- Joins two removable discs of a pipette carousel into one rotor and is its bearing.
- Datum: the plane where the lower disc's hub meets this part; the upper hub meets it 33 mm higher.
- Axle: fixed, steel, 12 mm h9, right through.
- Hubs: 21 mm outside and 12 mm long. From its entry each bore tapers from 17 to 16.84 mm over 9 mm, then steps out at 45° to 17.5 mm. Six ribs, 2 mm wide and 1.2 mm high, stand in it every 60°.
- Above, a fixed knob's underside is at 44.7 mm; below, a thrust washer's top is at −12 mm. Touch neither.
- Each disc must snap on, sit square and come off by hand with at most 20 N, time after time.
- Load: 50 N down at 68 mm radius, or 3.4 N m of tilt.
- 5 to 40 °C, run dry.
- Make 10,000 a year.

Holding a disc square needs stiffness, while snapping needs give, so each spigot splits the work. Two stiff shells, 16.9 mm across, fit the bore with 0.1 mm of play and the ribs with 0.2 mm. Between them stand two free arms, 4.8 mm wide, with barbs.

The barbs pass the hub's narrowest point with 0.22 mm of interference. Each arm, about 2 mm thick, then pushes back with roughly 4 N, which suggests a pull of about 10 N. Their 45° backs lie just behind the hub's step, so the arms relax once home and don't creep. They stand 0.4 mm clear of the axle.

Polypropylene suits the repeated flexing, and lets barbs only 0.24 mm high strip out of the mould.

With 10.5 mm spigots, the bearing is 54 mm long, reamed to 12.1 mm. Both spigots are alike, so either end may go up. The pull and the 3.4 N m of tilt are still to be tested.

The model, in CadQuery:

```python
"""Sleeve. Both ends are alike and one straight bore runs on the axle, so it works either way up."""

from math import radians, tan
import cadquery as cq

PLACES = 6
DRAFT = 0.5
DISC_SPACING = 45
HUB_D = 21
HUB_BORE = 17
HUB_L = 12
KEY_W, KEY_H, KEY_SETBACK = 2, 1.2, 3
KEY_CREST = HUB_BORE / 2 - KEY_H
SEAT_L = HUB_L - KEY_SETBACK
SEAT_END_D = HUB_BORE - 2 * SEAT_L * tan(radians(DRAFT))
SLEEVE_D = 20.5
SLEEVE_L = DISC_SPACING - HUB_L
SPIGOT_L, SPIGOT_PLAY, KEY_PLAY, LEAD_IN = 10.5, 0.1, 0.2, 0.3
ARM_W, ARM_ROOM, ARM_PLAY = 4.8, 0.4, 0.04  # snap arms
BARB, BARB_LAND = 0.24, 0.2  # low enough to strip out of the mould
BEARING_D = 12.1  # reamed
AXLE_D = 12


def taper(length, angle=DRAFT):
    """What a drafted wall takes off a diameter."""
    return 2 * length * tan(radians(angle))


def turned(*points):
    """A solid of revolution through (diameter, z) points."""
    profile = cq.Workplane("XZ").polyline([(d / 2, z) for d, z in points]).close()
    return profile.revolve(360, (0, 0, 0), (0, 1, 0))


def cone(d, z, height, angle=DRAFT):
    """A round that stands at height z and narrows upward by the angle."""
    return turned((0, z), (d, z), (d - taper(height, angle), z + height), (0, z + height))


def snap_arms():
    """Two arms, clear of keys and axle. Each barb has a 45 degree back that lies on the hub's step, and a long lead-in."""
    inside, neck, neck_z = AXLE_D + 2 * ARM_ROOM, SEAT_END_D - ARM_PLAY, SEAT_L + ARM_PLAY
    crest, crest_z = neck + 2 * BARB, neck_z + BARB
    width = cq.Workplane("XY").rect(ARM_W, HUB_D).extrude(SPIGOT_L, taper=DRAFT)
    return turned(
        (inside, 0), (HUB_BORE - ARM_PLAY, 0), (neck, neck_z), (crest, crest_z), (crest, crest_z + BARB_LAND),
        (neck - 2 * LEAD_IN, SPIGOT_L), (inside + taper(SPIGOT_L), SPIGOT_L),
    ).intersect(width)


def spigot():
    """Two stiff shells fit between the hub's keys and hold it square; the snap arms are slack once it is home."""
    keyway = KEY_W + KEY_PLAY
    slope = tan(radians(180 / PLACES))
    gap = HUB_D * slope
    wedge = (
        cq.Workplane("XY")
        .polyline([(keyway * slope, 0), (gap, keyway - HUB_D), (gap, HUB_D - keyway)])
        .close()
        .extrude(SPIGOT_L, taper=DRAFT)
    )
    # the keyway widens upward, so it is drawn at the tip and narrows down to the root
    keyway_floor = KEY_CREST - SPIGOT_PLAY - taper(SPIGOT_L) / 2
    key_slot = (
        cq.Workplane("XY", origin=(0, 0, SPIGOT_L))
        .workplane(invert=True)
        .center(keyway_floor + HUB_D / 2, 0)
        .rect(HUB_D, keyway + taper(SPIGOT_L))
        .extrude(SPIGOT_L, taper=DRAFT)
    )
    shell = (
        cone(HUB_BORE - SPIGOT_PLAY, 0, SPIGOT_L)
        .intersect(wedge)
        .cut(key_slot)
        .faces(">Z")
        .edges()
        .chamfer(LEAD_IN)
    )
    return shell.union(shell.rotate((0, 0, 0), (0, 0, 1), 180)).union(snap_arms())


def sleeve_body():
    end = spigot()
    return (
        cone(SLEEVE_D, 0, SLEEVE_L)
        .union(end.translate((0, 0, SLEEVE_L)))
        .union(end.rotate((0, 0, 0), (1, 0, 0), 180))
    )


bore = (
    cq.Workplane("XY", origin=(0, 0, -SPIGOT_L - 1))
    .circle(BEARING_D / 2)
    .extrude(SLEEVE_L + 2 * SPIGOT_L + 2)
)

result = sleeve_body().cut(bore)
```
